A dispenser's knob lifts this part until it meets a stop, and that sets the dose: 1 to 10 ml by 0.2 ml, or 0.995 mm of lift each.

Heights are from the sleeve's inner floor, knob down. The stop hangs at 58.5 mm in a ring that turns 7.2° per setting. It has six steps, each 7.2° wide and 0.995 mm higher than the last, reaching inward to radius 12 mm; the ring's bore is 28.2 mm. At 10 ml the lowest step starts at -3.5°, and the steps rise counter-clockwise, seen from above; the ring turns that way for smaller doses. Inside stands a glass cylinder, 19.2 mm across and 67.5 mm high. The sleeve's bore is 30.6 mm at its floor. Two ribs in it, at 90° and 270°, 2.6 and 1.6 mm wide, reach in to radius 13.9 mm there. For draft they narrow by 0.014 mm per mm of height.

The knob has a 22 x 1 mm thread starting at 79.9 mm. Below it hangs a 7 mm skirt, 23.5 mm inside, with 36 flutes out to radius 12.2 mm; the thread mustn't work loose.

Jerks reach 40 N. Yearly need: 8,000.

The stop already has the form of a stair, so I give this tube the matching one: treads 7.2° wide and 0.995 mm apart, winding once round. Whatever the ring's position, several treads meet the stop together. At the 1 ml end there are still four, each touching about 1 mm², and 40 N presses them with about 10 MPa. PP carries that.

Moulding forms all treads at once. The risers lean 3° for draft, and two jaws form the outside thread.

The foot is 30.2 mm across and 3 mm high, and runs in the sleeve's bore. Two notches in it take the ribs with 0.15 mm of play at the sleeve's floor. Their widths differ as the ribs do, so the stair can't be put in half a turn out. As the ribs narrow, the play grows to 0.87 mm at 10 ml. The stair can then twist by 1.6° either way, which is less than the 3.5° to the next riser, so the dose stays right. The bore clears the glass by at least 0.2 mm all round.

Below the 22 x 1 thread stand two small ribs with tapered tops. The knob's flutes click over them and hold the thread.

The part in CadQuery (millimetres):

```python
"""Stepped tube. A stair of treads winds round it, one for each click of the ring.

Origin at the middle of the foot's underside, 1.5 mm above the sleeve's floor with the knob down.
KNOB_Z, CYLINDER_TOP, FOOT_Z and STOP_Z are heights above the bench; the sleeve's floor is at 234.5.
"""

from math import pi
import cadquery as cq

DRAFT = 0.01
KNOB_Z = 314.4
CYLINDER_TOP = 302
FOOT_Z = 236
STOP_Z = 293
BORE = 16
STEP = 200 / (pi * BORE**2 / 4)  # rise of a tread: 0.2 ml
CLICKS = 50
STROKE, CLICK = CLICKS * STEP, 360 / CLICKS
TUBE_D = 22
TUBE_THREAD = 6
STAIR_R = 13.3
RIB_PLAY = 0.15
RIB_R, RIBS = 13.9, {90: 2.6, 270: 1.6}  # guide ribs by angle: unlike widths, so that the stair goes in one way only
FOOT_R = 15.1
LOCK_R = 12.2
LOCK_SKIRT = 7


def spin(*points):
    """Revolves an outline of (r, z) about Z."""
    return cq.Workplane("XZ").polyline(points).close().revolve()


def turn(body, angle):
    return body.rotate((0, 0, 0), (0, 0, 1), angle)


neck, stair, tread = KNOB_Z - FOOT_Z, STOP_Z - FOOT_Z, STOP_Z - STROKE - FOOT_Z
top, mouth = neck + TUBE_THREAD, CYLINDER_TOP + 2 - FOOT_Z

tube = spin((0, 0), (FOOT_R, 0), (FOOT_R, 3), (STAIR_R + DRAFT * (stair - 3), 3), (STAIR_R, stair), (0, stair))
for i in range(-1, CLICKS - 1):
    z = tread + max(i, 0) * STEP
    wedge = cq.Workplane("XZ").moveTo(5, z).rect(FOOT_R - 5, stair - z, centered=False).revolve(CLICK)
    tube = tube.cut(turn(wedge, i * CLICK))

riser = (  # draft on the risers
    cq.Workplane("XY")
    .box(10, 1, 2, centered=False)
    .translate((0, -1, 0))
    .rotate((0, 0, 0), (1, 0, 0), -3)
)
for i in range(CLICKS - 2):
    tube = tube.cut(turn(riser.translate((5, 0, tread + i * STEP)), (i + 1) * CLICK))

end = (  # and on the stair's tall end
    cq.Workplane("XY")
    .box(10, 1.2, stair, centered=False)
    .rotate((0, 0, 0), (1, 0, 0), 1)
    .translate((5, 0, tread))
)
tube = tube.cut(turn(end, -CLICK))

tube = tube.union(spin((0, 0), (TUBE_D / 2 + DRAFT * neck, 0), (TUBE_D / 2, neck), (TUBE_D / 2, top), (0, top)))
tube = tube.cut(spin((0, 0), (9.8 + DRAFT * mouth, 0), (9.8, mouth), (9.3, mouth + 3), (9.15, top), (0, top)))

for angle, width in RIBS.items():  # notches for the sleeve's ribs
    notch = cq.Workplane("XY").box(2, width + RIB_PLAY, 8).translate((RIB_R + 0.9, 0, 0))
    tube = tube.cut(turn(notch, angle))

lock = spin((0, 0), (1, 0), (1, 2), (0.3, 3), (0, 3))
for y in (LOCK_R - 1.05, 1.05 - LOCK_R):  # ribs that lock the knob's thread
    tube = tube.union(lock.translate((0, y, neck - LOCK_SKIRT)))

result = tube
```
